We need a cover for the works of a gripper that hangs over open acid baths. Fitters should see the works through it.

Datum: underside of the gripper's top plate and its middle; x front, y sideways, depths downward.

- Plate: 122 × 160 mm. A 3 mm foam gasket on your rim is squeezed to 2 mm against it; its frame is 121 × 159 mm outside and 112 × 144 mm inside. Four M5 cap screws lie flush in the plate's underside, in 9 mm counterbores at x ±28, y ±74.
- Block inside: 94 × 125 mm, 65 mm deep, with M3 threads in its lower end at x ±43.5, y ±40. It is a frame, open below over 80 × 112 mm, and the jaws' slides move in it down to 64.5 mm.
- Two jaw legs, 24 mm in x, pass downward. Each sweeps from |y| 33 to 55.
- Foam seals, 4 mm wide, go round the legs' openings outside. The jaws' feet slide on them, so your floor's outer face must be flat at 66 mm. The feet squeeze them from 2 mm to 1.5 mm; each seal is faced with PTFE and drags with 2 N.
- A sensor looks down at x -35, y 0, through a grommet for an 8 mm hole.

Sixty a year.

A clear, closed tray with sloping walls can be vacuum-formed over one simple plug, which suits 60 a year. I use PETG because it is clear and forms easily; how long it lasts in the fumes has to be tested.

The wall is 1 mm. The floor lies on the block at 65 mm, so its outside is at 66 mm, and it is skimmed flat there for the seals.

Alone, this floor is too limp for them. At a friction of 0.2 or less, a drag of 2 N means that each seal pushes up with 10 N or more. Only the block's frame backs the floor; inside it, 1 mm of PETG gives about 0.3 mm per newton near a slot if its edges can tilt. So it would bend up towards the slides, and the seals would lose half or more of their 0.5 mm squeeze. A 2 mm floor would not do: it bends an eighth as far, which is still about 0.4 mm at 10 N. So I bond two backing plates of 1 mm stainless steel, painted against the fumes, to the floor's outside; the program draws them in one with the tray, and they add about 50 g. Each is 94 × 47 mm, from |y| 15.5 to 62.5, with an opening of 35 × 33 mm round the slot and its seal, and the tray's screws clamp it too. Steel is about ninety times as stiff as PETG of the same thickness, so even with its opening such a plate bends less than 0.1 mm at 10 N. With 0.1 mm for glue and paint, the feet still pass 0.4 mm below the plates, and between them 31 mm of clear floor remains to look through.

The tray is 118 × 152 mm at the rim and 100 × 131 mm at the floor. That slope, about 8° or more on each side, lets it leave the plug. At the bottom 2 mm remains round the block, and the rim lies on the gasket all round. But at y ±75 to ±76 it crosses the counterbores of the plate's four screws, which reach from |y| 69.5 to 78.5, and fumes would creep past it through the 0.25 mm gaps round the heads. So the fitter fills those gaps and the heads' sockets flush with an acid-resistant sealant before the tray goes on, and again whenever the screws have been out.

After forming, two slots of 26 × 24 mm are cut, centred at y ±44. They leave 1 mm round the legs' whole sweep. Four 3.4 mm holes take the screws, and an 8 mm hole the grommet.

CAD program (CadQuery, mm):

```python
"""Guard."""

import cadquery as cq

STROKE = 12  # of each jaw
CLEARANCE = {3: 3.4, 4: 4.5, 5: 5.5, 6: 6.6, 8: 9}
INSIDE_R = 3.5  # inside corners that a 6 mm cutter leaves
BLOCK_L = 94
BLOCK_H = 65
GUARD_T, GUARD_GAP = 1, 2
GUARD_TOP, GUARD_FOOT = (118, 152, 12), (100, 131, 7)  # length, width, corner
ROOM_L = 80
BLOCK_SCREWS = [(x * (BLOCK_L + ROOM_L) / 4, y) for x in (-1, 1) for y in (-40, 40)]
SLIDE_LEG = 33
SLIDE_OUT = 43
LEG_L = 24
SLOT_PLAY = 1
WIPER_W, WIPER_GAP = 4, 0.5  # the seals round the slots, and the room round them in the backing plates
BACKING_T, BACKING_IN, BACKING_OUT = 1, 15.5, 62.5  # painted steel plates, bonded under the floor: thickness, and their edges from the middle
EYE_T = 10
EYE_HOLE = 8


def drill(points, z, d, depth):
    return cq.Workplane("XY", origin=(0, 0, z)).pushPoints(points).circle(d / 2).extrude(-depth)


def rounded_blocks(points, z, length, width, depth):
    return (
        cq.Workplane("XY", origin=(0, 0, z))
        .pushPoints(points)
        .rect(length, width)
        .extrude(-depth)
        .edges("|Z")
        .fillet(INSIDE_R)
    )


SLOT_Y = (SLIDE_LEG + SLIDE_OUT + STROKE) / 2  # the middle of a slot in the guard's floor
SLOT_SIZE = (LEG_L + 2 * SLOT_PLAY, SLIDE_OUT - SLIDE_LEG + STROKE + 2 * SLOT_PLAY)
EYE = ((EYE_T - ROOM_L) / 2, 0)


def guard_body(inset):
    """The guard's outside, or with its wall as inset the room in it."""
    sections = [
        cq.Sketch()
        .rect(length - 2 * inset, width - 2 * inset)
        .vertices()
        .fillet(r - inset)
        .reset()
        .moved(cq.Location((0, 0, z)))
        for (length, width, r), z in ((GUARD_TOP, -GUARD_GAP), (GUARD_FOOT, -BLOCK_H - GUARD_T + inset))
    ]
    return (
        cq.Workplane("XY")
        .placeSketch(*sections)
        .loft(ruled=True)
        .faces("<Z")
        .edges()
        .fillet(GUARD_T + 1.5 - inset)
    )


def make_guard():
    """Closes the works in: its rim presses into the gasket, the legs' slots have wipers, and the cassette sensor looks out through a grommet.
    The two steel plates that back its floor are drawn in one with it."""
    slots = [(0, -SLOT_Y), (0, SLOT_Y)]
    plates = [(0, side * (BACKING_IN + BACKING_OUT) / 2) for side in (-1, 1)]
    wiper_size = [size + 2 * (WIPER_W + WIPER_GAP) for size in SLOT_SIZE]

    backing = rounded_blocks(
        plates, -BLOCK_H - GUARD_T, BLOCK_L, BACKING_OUT - BACKING_IN, BACKING_T
    ).cut(rounded_blocks(slots, -BLOCK_H - GUARD_T, *wiper_size, BACKING_T))

    return (
        guard_body(0)
        .cut(guard_body(GUARD_T))
        .union(backing)
        .cut(rounded_blocks(slots, -BLOCK_H, *SLOT_SIZE, GUARD_T))
        .cut(drill(BLOCK_SCREWS, -BLOCK_H, CLEARANCE[3], GUARD_T + BACKING_T))
        .cut(drill([EYE], -BLOCK_H, EYE_HOLE, GUARD_T))
    )


result = make_guard()
```
